Please draw the support for a round head pad behind a suited driver's helmet. Take the middle of the pad's flat back as datum; "down" follows the seat's 15 degree lean.

The pad is 290 mm across and has two M6 threads, 14 mm deep, 35 mm above and 35 mm below the datum. Below it a steel cross bar, 25.4 mm square and 325 mm long, runs level from side to side. Its top is 169.6 mm down, and its rear face is in the plane of the pad's back. The space behind that plane is free.

When the vehicle jolts, the helmet pushes back on the pad's middle with 500 N. The pad must come off with hand tools. One piece a year.

The bar's rear face and the pad's back lie in one plane, so a flat plate joins them without a fold. It is laser-cut from 7.94 mm S235 and welded to the bar.

The plate is 80 mm wide and 250 mm long. Its foot ends level with the bar's underside, so it covers the bar's full 25.4 mm height and can be welded along both edges of the bar.

The worst section is at the bar's top: 500 N x 169.6 mm = 85 N m. With 80 x 7.94² / 6 = 841 mm³ that gives 101 MPa, less than half of yield, and the pad's middle moves back about 1.2 mm.

Two 7 mm holes, 70 mm apart, take M6 screws from behind; M6 x 20 leaves 12 mm in the pad's threads. The plate runs 20 mm past the upper hole, and its top corners have a 15 mm radius. The pad hides them.

The model, in OpenSCAD:

```openscad
// Rest bracket. The origin is the middle of the pad's back; x points up along the seat's lean, z forward. The plate runs down behind the cross bar.

$fn = 96;

T8 = 7.94;
CLEAR_6 = 7;
SIDES = [-1, 1];
SEAT_POST_L = 540;
REST_W = 80;
REST_HOLES = 70;
REST_RISE = 735;
CORNER_R = 15;

foot = SEAT_POST_L - REST_RISE;
top = REST_HOLES / 2 + 20;
eps = 0.01;

// The plate's outline, rounded at the top corners.
module outline() {
    hull() {
        translate([foot, -REST_W / 2])
            square([top - CORNER_R - foot, REST_W]);
        for (s = SIDES)
            translate([top - CORNER_R, s * (REST_W / 2 - CORNER_R)])
                circle(r = CORNER_R);
    }
}

// Round holes through the plate.
module holes(d) {
    for (s = SIDES)
        translate([s * REST_HOLES / 2, 0, -T8 - eps])
            cylinder(d = d, h = T8 + 2 * eps);
}

difference() {
    translate([0, 0, -T8])
        linear_extrude(height = T8)
            outline();
    holes(CLEAR_6);
}
```
